Between a robot's tool reducer and its tool flange sits this small part, which also carries the inner ring of the output bearing. Measure from the reducer's output face. That output has a 10 mm pilot hole and six M4 screws on a 17 mm circle, put in from the reducer's side. The bearing's inner ring, 30 mm bore, lies from 2 to 12 mm and must be clamped endways. The tool flange enters the ring from the front as far as 10 mm and has its own shoulder at 12. One M6 screw through its centre holds it, and two 4 mm pins, 11.5 mm either side of the axis, key it. The peak torque is 23 N m, reversing. Space is open to 51 mm diameter. The yearly number is 800.

Threads, pin holes and a bearing seat crowd into 30 mm, so the metal has to be strong: 42CrMo4, turned and drilled.

A 36 mm collar, 2 mm thick, backs the bearing's ring. The front face stops at 9.8 mm, 0.2 mm short of the flange, so the M6 squeezes the ring between collar and flange shoulder. The M6 thread runs the full 11.8 mm of the part, because this single screw holds the tool.

The pins take the torque: 23 / 0.023 = 1,000 N each, or 80 MPa of shear in a 4 mm pin. Their reamed holes are 4.3 mm deep.

The six M4 threads are 6.2 mm deep from the other side. They overlap the pin holes in depth, but about 2 mm of steel stays between them. A 9.96 mm pilot, 2 mm long, centres the reducer's output, and the seat is 29.98 mm, so the ring slides on.

CAD program (build123d, mm):

```python
"""T hub. z runs toward the tool flange from the wrist's bend axis; the reducer's output face lies at z = 70."""

import math
from build123d import *

PLAY = 0.04
SLIP = 0.01  # play of the diamond pin's head in the tool flange
PITCH = {3: 0.5, 4: 0.7, 5: 0.8, 6: 1, 8: 1.25, 10: 1.5}
HEAD_ROOM = {3: 6.5, 4: 8, 5: 10, 6: 11, 8: 14, 10: 18}
X, Y, Z = Vector(1, 0, 0), Vector(0, 1, 0), Vector(0, 0, 1)
SIDES = (1, -1)
WAVE_T = (25, 3, 10, 36, 24, 50, 6, 8, (4, 17, 6), (3, 44, 4))  # the reducer: boss, boss length, pilot, cup, length, outer ring, its width, input bore, then (screw, circle, count) of the output and of the outer ring
T_RING, T_RING_AT, T_SPLINE_AT, T_DOWEL_X = (30, 55, 10), 72, 46, 11.5
T_DOWEL = 4, 8, 4, 1.5, SLIP  # one round and one diamond pin key the flange: diameter, length, shank, land, play


def frame(at, z=Z, x=None, spin=0):
    """A place with its z along a direction."""
    z = Vector(z).normalized()
    return Plane(at, x_dir=x or (Y if abs(z.X) > 0.9 else X), z_dir=z).location * Rot(0, 0, spin)


def moved(place, *point):
    return (place * Pos(*point)).position


def ring_of(pcd, count, centre=(0, 0, 0), normal=Z, start=0):
    """Points of a bolt circle."""
    return [moved(frame(centre, normal, spin=start + 360 * k / count), pcd / 2, 0, 0) for k in range(count)]


def cup_ring(wave, centre, normal=Z):
    """The screws of a flexspline."""
    return ring_of(*wave[8][1:], centre, normal)


def section(points, edge=0.5):
    """Half section through (diameter, z) points, counter-clockwise. Outside corners are broken by edge, or by a third number."""
    flat, out = [Vector(p[0] / 2, 0, p[1]) for p in points], []
    for k, here in enumerate(flat):
        back, on = flat[k - 1] - here, flat[(k + 1) % len(flat)] - here
        outside = here.X > 0 and back.cross(on).Y > 0 and abs(back.dot(on)) < 1e-6
        size = points[k][2] if len(points[k]) > 2 else min(edge, math.floor(min(back.length, on.length) / 0.3) / 10) * outside
        out += [here + back.normalized() * size, here + on.normalized() * size] if size else [here]
    return Face(Wire.make_polygon(out))


def outline(points, plane=Plane.XY):
    """A polygon through (u, v, corner radius) points."""
    flat, arcs = [Vector(p[0], p[1]) for p in points], []
    for k, here in enumerate(flat):
        back, on = (flat[k - 1] - here).normalized(), (flat[(k + 1) % len(flat)] - here).normalized()
        r, half = points[k][2] if len(points[k]) > 2 else 0, math.radians(back.get_angle(on)) / 2
        arcs.append((here + back * (r / math.tan(half)), here + (back + on).normalized() * (r / math.sin(half) - r), here + on * (r / math.tan(half))) if r else (here,) * 3)
    return joined(arcs, plane)


def joined(arcs, plane):
    edges = []
    for (a, b, c), following in zip(arcs, arcs[1:] + arcs[:1]):
        edges += [Edge.make_three_point_arc(a, b, c)] if (a - c).length > 1e-6 else []
        edges += [Edge.make_line(c, following[0])] if (c - following[0]).length > 1e-6 else []
    return Face(Wire(edges)).transform_shape(plane.reverse_transform)


def oblong(u0, u1, v0, v1, r=0, plane=Plane.XY):
    return outline([(u0, v0, r), (u1, v0, r), (u1, v1, r), (u0, v1, r)], plane)


def tapped(points, along, m, depth, through=False, spot=0, fine=0):
    """Tapped holes; spot is a spot face that deep, from which the depth counts; fine is a pitch other than the coarse one."""
    pitch = fine or PITCH[m]
    drilled = depth if through else depth + math.ceil(4 * pitch) / 2
    return [dict(kind="hole", at=Vector(p) - along * spot, along=along, d=round(m - pitch, 1), depth=drilled + spot, tap=m, pitch=pitch, tap_depth=depth + spot, blind=not through, head=HEAD_ROOM[m] if spot else 0, sunk=spot) for p in points]


def reamed(points, along, d, depth, through=False):
    return [dict(kind="hole", at=Vector(p), along=along, d=d - (0.2 if d < 13 else 0.5), depth=depth + 0.5 * (not through), ream=d, ream_depth=depth, blind=not through, head=0, sunk=0) for p in points]


def cutter(cut):
    """What one feature takes away."""
    if cut["kind"] in ("pocket", "flat"):
        sketch = oblong(-cut["long"] / 2, cut["long"] / 2, -cut["wide"] / 2, cut["wide"] / 2, cut["r"])
        return Solid.extrude(sketch, Z * cut["depth"]).moved(frame(cut["at"], cut["along"], cut["across"]))
    d, depth = cut["d"], cut["depth"]
    if cut["kind"] == "seat":
        lead, inner = 0.5 * cut["fit"], cut["spigot"]
        wall = [(d + 2 * lead, 0), (d, lead), (d, depth)] if lead and not inner else [(d, 0), (d, depth)]
        points = [(inner, 0), *wall, (inner, depth)]
    else:
        wide, deep = (cut["tap"], cut["tap_depth"]) if "tap" in cut else (cut["ream"], cut["ream_depth"]) if "ream" in cut else (d, depth)
        mouth = [(cut["head"], 0), (cut["head"], cut["sunk"]), (wide, cut["sunk"])] if cut["head"] else [(wide, 0)]
        end = [(d, deep), (d, depth), (0, depth + 0.3 * d)] if cut.get("blind") else [(0, depth)]
        points = [(0, 0), *mouth, (wide, deep), *end]
    return Solid.revolve(section(points, 0), 360, Axis.Z).moved(frame(cut["at"], cut["along"]))


def machine(cuts):
    """Faces and seats one after the other, then all holes."""
    for cut in cuts:
        if cut["kind"] != "hole":
            add(cutter(cut), mode=Mode.SUBTRACT)
    for way in dict.fromkeys(tuple(cut["along"]) for cut in cuts if cut["kind"] == "hole"):
        add([cutter(cut) for cut in cuts if cut["kind"] == "hole" and tuple(cut["along"]) == way], mode=Mode.SUBTRACT)


T_FLEX_FACE = T_SPLINE_AT + WAVE_T[4]
T_RING_END = T_RING_AT + T_RING[2]
T_JOINT_FACE = T_RING_END - 2
T_DOWELS = [(0, s * T_DOWEL_X, T_JOINT_FACE) for s in SIDES]
T_HUB_CUTS = tapped(cup_ring(WAVE_T, (0, 0, T_FLEX_FACE)), Z, 4, 6.2) + tapped([(0, 0, T_JOINT_FACE)], -Z, 6, T_JOINT_FACE - T_FLEX_FACE + 2, through=True) + reamed(T_DOWELS, -Z, T_DOWEL[0], 4.5)
T_HUB_SECTION = section([(0, T_FLEX_FACE - 2), (WAVE_T[2] - PLAY, T_FLEX_FACE - 2), (WAVE_T[2] - PLAY, T_FLEX_FACE), (36, T_FLEX_FACE), (36, T_RING_AT), (T_RING[0] - PLAY / 2, T_RING_AT), (T_RING[0] - PLAY / 2, T_JOINT_FACE - 0.2), (0, T_JOINT_FACE - 0.2)], 0.3)  # short of the flange, so that the screw clamps the bearing

with BuildPart() as piece:
    revolve(T_HUB_SECTION, Axis.Z)
    machine(T_HUB_CUTS)

result = piece.part
```
